We need the middle housing of a servo motor, 89 mm between its two end brackets. Measure from the front end, and angles anticlockwise from the right, as seen from the rear with the terminal box on top.

The brackets enter 6 mm at each end with O-ringed spigots, 121.96 across in front and 118.96 behind. Each is held by four M6 screws on a 134 circle from 30°, and clocked by a 4 mm pin at 60°. The stator, 120.15 to 120.26 across, sits from 18 to 58 and goes in from the front. It must stay tight to 100 °C against 14.3 N m, with a 4 mm pin from below at 21 as a backup.

On top, a terminal box needs two M4 threads at 66.5, 11.5 either side of centre. There is also an M4 earth thread at 56 and a 12 mm way for leads at 73.5. M8 heads, 13 across, pass the corners on a 145 circle, and the outside stays within 130 square. Mass matters, and so does carrying heat to the front. Yearly need: 6000.

Every outside feature can run the full length, so this is a sawn extrusion in 6063-T6: light, a good heat path, and free of draft. Corner notches 42 mm from the middle, rounded at a 64.9 mm radius over the bore, let the M8 heads pass with 1.1 mm to spare. The arms between them hold the M6 threads, 15 mm deep.

The profile comes with a 118 mm bore and is turned in three steps: 122 for the front spigot, 120 H7 for the stator, 119 behind. The stator thus passes the front register freely and stops on a 0.5 mm shoulder at 58. The frame is heated to take it. The wall is 5 mm at the middle of each side along the stator.

The pin's hole is reamed 3.98 for a press fit. Both bore ends have lead-ins for the O-rings. Each side also has four grooves, 3.8 wide and 2 deep, and two reeded bands.

The model, in build123d:

```python
"""Frame."""

from functools import cache
from math import cos, radians, sin, tan
from build123d import *

LEAD_IN = 0.5
TAP_DRILL = {3: 2.5, 4: 3.3, 5: 4.2, 6: 5.0}
PITCH = {3: 0.5, 4: 0.7, 5: 0.8, 6: 1.0}
FLANGE = 130
TIE_PCD = 134
TIE_ANGLE = 30
DOWEL_ANGLE = 60
DOWEL_D = 4
DOWEL_L = 10
DOWEL_OUT = 3.5
FRAME_AT, FRAME_L = 14, 89
NOTCH, EDGE_CHAMFER = 42, 2
GROOVES, GROOVE_W, GROOVE_DEPTH = (26.5, 35.7), 3.8, 2
REEDS, REED_PITCH, REED_W, REED_DEPTH = 4, 1.1, 0.7, 0.3
FRONT_REGISTER_D, STATOR_D, REAR_REGISTER_D, EXTRUDED_BORE = 122, 120, 119, 118
SPIGOT_L = 6
TIE_THREAD = 15
EARTH_AT, LEAD_HOLE_AT, LEAD_HOLE_D = 70, 87.5, 12
BOX_SCREW_Y = 11.5
POWER_AT = 80.5
STACK_AT, SHEETS, SHEET_T = 32, 80, 0.5
STACK_L = SHEETS * SHEET_T
STACK_END = STACK_AT + STACK_L
STATOR_PIN_AT = 35
STATOR_PIN_L = 8
STATOR_PIN_GRIP = 0.02
UNDER_FACE = (Align.CENTER, Align.CENTER, Align.MAX)


def polar(radius, angle):
    return radius * cos(radians(angle)), radius * sin(radians(angle))


def bolt_circle(pcd, count, start):
    return [polar(pcd / 2, start + k * 360 / count) for k in range(count)]


TIE_HOLES = bolt_circle(TIE_PCD, 4, TIE_ANGLE)
DOWEL_HOLE = polar(TIE_PCD / 2, DOWEL_ANGLE)
BOX_HOLES = [(0, BOX_SCREW_Y), (0, -BOX_SCREW_Y)]
FRAME_TOP_THREADS = [(0, EARTH_AT - FRAME_AT), *[(y, POWER_AT - FRAME_AT) for _, y in BOX_HOLES]]


def half_section(points, rounds=()):
    """A section to revolve, through (radius, z) points; rounds are (point, fillet radius)."""
    with BuildSketch() as section:
        Polygon(*points, align=None)
        for point, radius in rounds:
            fillet(section.vertices().sort_by_distance((*point, 0))[0], radius)
    return Plane.XZ * section.sketch


def entries(points, z, from_below=False):
    """Where holes enter the face at z."""
    return [Location((*point, z), (180 * from_below, 0, 0)) for point in points]


def blind_hole(diameter, depth):
    """A drilled hole with its point, from z = 0 downward."""
    r = diameter / 2
    with BuildPart() as hole:
        revolve(half_section([(0, 0), (r, 0), (r, -depth), (0, -depth - r * tan(radians(20)))]), Axis.Z)
    return hole.part


def tapped_hole(size, depth):
    """A blind thread, drilled two pitches deeper."""
    with BuildPart() as hole:
        Cylinder(size / 2, depth, align=UNDER_FACE)
        add(blind_hole(TAP_DRILL[size], depth + 2 * PITCH[size]))
    return hole.part


def body_outline():
    """The motor's square, notched at the corners for the mounting bolts."""
    with BuildSketch() as outline:
        Rectangle(FLANGE, 2 * NOTCH)
        Rectangle(2 * NOTCH, FLANGE)
        chamfer([v for v in outline.vertices() if max(abs(v.X), abs(v.Y)) > NOTCH + 1], EDGE_CHAMFER)
        Circle(FLANGE / 2 - 0.1)
        fillet(outline.vertices(), 2)
    return outline.sketch


@cache
def frame_section():
    """The extruded profile: four grooves and two reeded bands on each side."""
    reeds = [sum(GROOVES) / 2 + (k - (REEDS - 1) / 2) * REED_PITCH for k in range(REEDS)]
    with BuildSketch() as section:
        add(body_outline())
        with PolarLocations(FLANGE / 2, 4):
            with Locations(*[(0, side * y) for y in GROOVES for side in (1, -1)]):
                RectangleRounded(2 * GROOVE_DEPTH, GROOVE_W, 0.5, mode=Mode.SUBTRACT)
            with Locations(*[(0, side * y) for y in reeds for side in (1, -1)]):
                Polygon((-REED_DEPTH, 0), (REED_DEPTH, -REED_W), (REED_DEPTH, REED_W), align=None, mode=Mode.SUBTRACT)
        Circle(EXTRUDED_BORE / 2, mode=Mode.SUBTRACT)
    return section.sketch


def frame_bore():
    """Front register, stator seat with its shoulder, and rear register, as (radius, z)"""
    front, seat, rear = FRONT_REGISTER_D / 2, STATOR_D / 2, REAR_REGISTER_D / 2
    return [(front + LEAD_IN, 0), (front, 1), (front, SPIGOT_L + 1), (seat, SPIGOT_L + 3), (seat, STACK_END - FRAME_AT),
            (rear, STACK_END - FRAME_AT), (rear, FRAME_L - 1), (rear + LEAD_IN, FRAME_L)]


with BuildPart() as frame:
    extrude(frame_section(), amount=FRAME_L)
    revolve(half_section([(0, 0), *frame_bore(), (0, FRAME_L)]), Axis.Z, mode=Mode.SUBTRACT)
    with Locations(*entries(TIE_HOLES, 0, from_below=True), *entries(TIE_HOLES, FRAME_L)):
        add(tapped_hole(6, TIE_THREAD), mode=Mode.SUBTRACT)
    with Locations(*entries([DOWEL_HOLE], 0, from_below=True), *entries([DOWEL_HOLE], FRAME_L)):
        add(blind_hole(DOWEL_D, DOWEL_L - DOWEL_OUT + 1), mode=Mode.SUBTRACT)
    # Under the terminal box: its two threads, the earth thread and the way for the leads
    with BuildSketch(Plane.XZ.offset(-FLANGE / 2)):
        with Locations(*FRAME_TOP_THREADS):
            Circle(4 / 2)
        with Locations((0, LEAD_HOLE_AT - FRAME_AT)):
            Circle(LEAD_HOLE_D / 2)
    extrude(amount=10, mode=Mode.SUBTRACT)
    # The stator pin's reamed hole in the underside
    with BuildSketch(Plane.XZ.offset(FLANGE / 2)):
        with Locations((0, STATOR_PIN_AT - FRAME_AT)):
            Circle((DOWEL_D - STATOR_PIN_GRIP) / 2)
    extrude(amount=-STATOR_PIN_L, mode=Mode.SUBTRACT)

result = frame.part
```
